- What it does: front bumper of a 2.4 kg indoor robot that drives at 0.41 m/s, and one pole of its charging contact (12 V, up to 1.5 A).
- Datum: midway between its two fixing points, on the underside of a plastic plate; x forward, z up, mm.
- Fixing: M3 screws from above at y ±52, each through a brass sleeve of 4 mm outside diameter that also carries the current.
- Dock contact: centre line at z −14.5. The front must lead a panel whose face is at x 20 and whose lower edge is at z −11.5.
- Behind it, two ribs at y ±30 with faces at x 17.7 can take a knock.
- The other pole is a like bar, centred 9 mm lower. The two must never touch.
- Wear: sliding contacts, wet noses, floor cleaner.
- Quantity: 10,000 a year.

Bumper and contact in one calls for metal with a hard, clean surface: 5 mm mild steel rod, bent and chrome plated. The bar is centred at x 20.5, so its front leads the panel by 3 mm and the dock meets it first. It passes 0.5 mm under the panel's edge, and along the front 4 mm of air separates it from the other bar.

The rod runs down from each fixing, forward, and across, with bends of 8 mm radius. The ribs are 0.3 mm behind the bar, so a knock goes into them before the legs bend far.

Each end is upset to a head 9 mm across and 1.5 mm thick. The brass sleeve is as long as the plastic is thick, 4 mm, and takes the screw's force. The head gives it a flat face for the current, and steadies the leg against the plastic round it. The ends are tapped M3, 6.5 mm deep, because the leg's straight part is no longer than that.

The part in FreeCAD (millimetres):

```python
"""Upper rail. The brief's datum lies at x 131, y 0, z 71 here; the axes point the same way."""

import math

import FreeCAD as App
import Part
from FreeCAD import Vector

SILL_Z = 71
RAIL_D, RAIL_BEND, RAIL_X = 5, 8, 151.5  # the rails lead the panel above them by 3
RAIL_HEAD, RAIL_TAP = (9, 1.5), 6.5
RAILS = {"upper": (56.5, 52, 131), "lower": (47.5, 46, 121)}  # height, half width, x of the legs
TAP_DEEP = 9
DECK_Z = SILL_Z
DOWN = Vector(0, 0, -1)


def pin(start, way, d, length):
    return Part.makeCylinder(d / 2, length, start, way)


def tapped_end(x, y, end, deep=TAP_DEEP, run_out=1.5):
    """An M3 hole down from z = end, with its drill's run-out and point."""
    thread = pin(Vector(x, y, end), DOWN, 3, deep)
    drill = pin(Vector(x, y, end - deep), DOWN, 2.5, run_out)
    point = Part.makeCone(1.25, 0, 0.75, Vector(x, y, end - deep - run_out), DOWN)
    return thread.multiFuse([drill, point])


def rail_path(name):
    z, half, leg_x = RAILS[name]
    left = [(leg_x, half, DECK_Z), (leg_x, half, z), (RAIL_X, half, z)]
    points = [Vector(*p) for p in left + [(x, -y, z) for x, y, z in left[::-1]]]
    edges = []
    start = points[0]
    for before, corner, after in zip(points, points[1:], points[2:]):
        u = (before - corner).normalize()
        v = (after - corner).normalize()
        bend_start = corner + u * RAIL_BEND
        bend_mid = corner + (u + v) * (RAIL_BEND * (1 - math.sqrt(0.5)))
        bend_end = corner + v * RAIL_BEND
        edges.append(Part.LineSegment(start, bend_start).toShape())
        edges.append(Part.Arc(bend_start, bend_mid, bend_end).toShape())
        start = bend_end
    edges.append(Part.LineSegment(start, points[-1]).toShape())
    return Part.Wire(edges)


name = "upper"

z, half, leg_x = RAILS[name]
profile = Part.Wire([Part.makeCircle(RAIL_D / 2, Vector(leg_x, half, DECK_Z))])
rod = rail_path(name).makePipeShell([profile], True, False)
rod = rod.multiFuse([pin(Vector(leg_x, y, DECK_Z), DOWN, *RAIL_HEAD) for y in (half, -half)]).removeSplitter()
for y in (half, -half):
    rod = rod.cut(tapped_end(leg_x, y, DECK_Z, RAIL_TAP, 0.8))

result = rod
Part.show(result)
```
